- Carries one load wheel of a robot that hangs on an I-rail. The axle stands still and is held at one end only.
- Datum: the middle of the rail's web, measured outward. The web's face lies at 3 mm.
- Two 6001 bearings, bore 12 and width 8, lie at 7–15 and 17–25. Spacer rings fill 15–17 and 25–27; all are clamped against the side plate with up to 6 kN.
- The side plate lies at 27–37 and has a plain 12 mm hole, reached from outside.
- The screw is an M6 × 20, set in threadlocker. Its 10 mm head would pass through that hole, so it bears on a washer 17 mm across and 3 thick.
- Side play and curves bring the web up to 1.4 mm closer.
- Off the rail, the axle can be moved 8 mm inward, and the wheel must come off that way.
- Worst load: 430 N at the wheel's middle, at 16 mm, when the robot is parked.
- Damp coal dust. 400 a year.

The load hangs 11 mm from the plate's face. There, 430 N × 11 mm on a 12 mm axle with an M6 hole gives about 30 MPa and the tight screw about 70 more, so free-cutting 303 stainless steel is strong enough and does not rust into the bearings.

A head 16 mm across and 2 thick holds the inner bearing. It ends at 5 mm, so 0.6 mm remains to the web in the worst curve. The 12 mm seat runs through both bearings. Beyond them a spigot, 0.02 mm smaller, enters the plate by only 6 of its 10 mm. With the screw out, the axle is pushed in by those 6 mm and the wheel drops free, within the 8 mm available.

The outer end is tapped M6, 16 deep, so one screw from outside clamps the whole stack. A round head would give no hold: once the clamping eases, the axle turns in its bearings with the threadlocked screw, which then can't be taken out. So the head has two flats, 14 mm across, for a spanner 2 mm thick that reaches in beside the wheel. At the flats, the shoulder still stands 1 mm above the 12 mm seat and holds the bearing. The axle is turned and parted off, then its head is faced, the two flats are milled and its end is tapped in a jig.

CAD program (CadQuery, mm):

```python
"""Wheel axle. A 12 k6 seat; z counts from the middle of the rail. With its screw out, axle and wheel are pushed inward together until the short spigot leaves the side plate, and lifted away."""

import cadquery as cq

CHEEK_Y = 27
WHEEL_Y = 7
AXLE_SPIGOT = 6
HEAD_FLATS = 14  # across; a thin spanner holds the axle here while its screw is turned
PITCH = {2.5: 0.45, 3: 0.5, 4: 0.7, 5: 0.8, 6: 1, 8: 1.25, 10: 1.5}


def tap(body, d, depth):
    """A blind thread, drilled three pitches deeper."""
    return (
        body.faces(">Z").workplane(origin=(0, 0, 0)).hole(d, depth)
        .faces(">Z").workplane(origin=(0, 0, 0)).hole(d - PITCH[d], depth + 3 * PITCH[d])
    )


end = CHEEK_Y + AXLE_SPIGOT
part = (
    cq.Workplane("XZ")
    .polyline([
        (0, WHEEL_Y - 2),
        (7.5, WHEEL_Y - 2),
        (8, WHEEL_Y - 1.5),
        (8, WHEEL_Y),
        (6, WHEEL_Y),
        (6, CHEEK_Y - 1.5),
        (5.99, CHEEK_Y - 0.5),
        (5.99, end - 0.5),
        (5.49, end),
        (0, end),
    ])
    .close()
    .revolve(360, (0, 0, 0), (0, 1, 0))
)

# the head's flats
flats = (
    cq.Workplane("XY", origin=(0, 0, WHEEL_Y - 1))
    .pushPoints([(0, s * (HEAD_FLATS / 2 + 1)) for s in (-1, 1)])
    .box(16, 2, 4)
)
part = part.cut(flats)

result = tap(part, 6, 16)
```
